- Body of a spring balancer on a robot arm. Springs inside push on the lower cover; the barrel carries that force to the upper cover.
- Datum: the upper end face.
- With the arm upright, the piston is at its highest. The screw head on its back must stay at least 3 mm clear of the upper cover's spigot. Head and piston take 36 mm of length, and the springs below them 646 mm.
- Each cover has a spigot of 165.44 mm, 4 mm long, and twelve M6 screws on a 177.8 mm circle. They reach 12 mm into the barrel at the top and 15 mm at the bottom.
- A piston with a PTFE band for a 165.5 mm bore slides 244 mm, several hundred times an hour.
- Highest pull: 11.5 kN.
- Dust outside, grease inside. 200 a year.

A length of stock tube is nearly the finished part. I take S355, 190.5 x 12.7 mm, saw it, grind the ends square and hone the bore to 165.5 mm for the PTFE band.

The load doesn't set the wall: 11.5 kN over about 7,000 mm² is under 2 MPa. The screws do. With twelve M6 threads tapped straight into the end faces, a 12.5 mm wall leaves just over 3 mm of steel on each side of every thread. That saves welding on flanges, which would also pull the honed bore out of round.

The threads are 18 mm deep, more than either cover's screws need.

Length adds up from the inside: two spigots of 4 mm, 4 mm of clearance, 36 mm for screw head and piston, and 646 mm of spring make 694 mm. The outside is painted black.

The model, in CadQuery:

```python
"""Balancer barrel."""

import cadquery as cq

BARREL_D = 190.5
BARREL_WALL = 12.7
BARREL_L = 694
BARREL_SCREWS = 12
BARREL_BORE = 165.5
BARREL_PCD = BARREL_D - BARREL_WALL

# M6 tapped holes in both ends
TAP_D = 6
TAP_PITCH = 1
TAP_DEPTH = 18
PILOT_D = TAP_D - TAP_PITCH
PILOT_DEPTH = TAP_DEPTH + 3 * TAP_PITCH


def ring(d, depth):
    """Screw hole cylinders rising from the bottom end."""
    return (
        cq.Workplane("XY")
        .polarArray(BARREL_PCD / 2, 180 / BARREL_SCREWS, 360, BARREL_SCREWS)
        .circle(d / 2)
        .extrude(depth)
    )


threads = ring(TAP_D, TAP_DEPTH)
pilots = ring(PILOT_D, PILOT_DEPTH)
middle = (0, 0, BARREL_L / 2)

result = (
    cq.Workplane("XY")
    .circle(BARREL_D / 2)
    .circle(BARREL_BORE / 2)
    .extrude(BARREL_L)
    .cut(threads)
    .cut(pilots)
    .cut(threads.mirror("XY", middle))
    .cut(pilots.mirror("XY", middle))
)
```
